On each axis of a measuring machine, a belt pulls a slide through a thin steel leaf. This part joins the leaf to the slide. A is the distance out from the slide's end face, B sideways from the drive pulley's axis, H above the guide face.

- The slide's end face begins at H 32 or lower and has two M4 threads at H 38, B 42 and 54.
- The leaf, 0.8 mm thick, lies flat at H 12, over A 8 to 38. Its two M4 screws stand at B 49, A 13 and 33.
- The belt clamp hangs on the leaf's other edge and reaches B 33; keep clear of it.
- Stay at least 3 mm off the guide face.
- Pull: up to 162 N along A, either way, at H 13, B 16.
- Indoors; 600 a year.

Two flat faces at right angles are needed, one on the slide and one under the leaf. That is an angle section, so I saw it from 40 x 40 x 6 extrusion in 6063 and only drill and tap it.

A 24 mm length, from B 36 to 60, holds both pairs of screws and stays 3 mm clear of the clamp. The leaf's side lies between H 6 and 12.

The pull acts 25 mm below the slide's screws: 162 × 25 = 4,050 N·mm. Across the two 4.5 mm holes, 15 mm of width is left, with a section modulus of 15 × 6²/6 = 90 mm³. The bending stress is 45 MPa. The pull also acts 32 mm to the side of the screws' middle and twists the upright side: 162 × 32 = 5,184 N·mm. On its full 24 x 6 mm that is a shear of 5,184/(0.282 × 24 × 6²) = 21 MPa. Together they make √(45² + 3 × 21²) = 58 MPa, well below yield. The 6 mm thickness also gives the leaf's M4 screws enough thread without nuts.

A plain angle can be screwed to neither the slide nor the leaf. So two 4.5 mm holes go through the upright side at H 38, B 42 and 54, and two M4 threads through the leaf's side at B 49, A 13 and 33.

The model, in CadQuery:

```python
"""Belt anchor."""

import cadquery as cq

ANCHOR = (40, 40, 6)
ANCHOR_Y = (36, 60)
ANCHOR_Z = 6
MOUNT_Y, MOUNT_Z = (42, 54), 38  # the slide's screws
LEAF_SCREWS = [(13, 49), (33, 49)]

a, b, t = ANCHOR
width = ANCHOR_Y[1] - ANCHOR_Y[0]

bracket = (
    cq.Workplane("XZ", origin=(0, ANCHOR_Y[1], ANCHOR_Z))
    .polyline([(0, 0), (a, 0), (a, t), (t, t), (t, b), (0, b)])
    .close()
    .extrude(width)
)

bracket = (
    bracket.copyWorkplane(cq.Workplane("YZ"))
    .pushPoints([(y, MOUNT_Z) for y in MOUNT_Y])
    .circle(4.5 / 2)
    .cutBlind(t)
)

# M4 threads, drawn at their full 4 mm; the tapping drill is 3.3
bracket = (
    bracket.copyWorkplane(cq.Workplane("XY", origin=(0, 0, ANCHOR_Z)))
    .pushPoints(LEAF_SCREWS)
    .circle(4 / 2)
    .cutBlind(t)
)

result = bracket
```
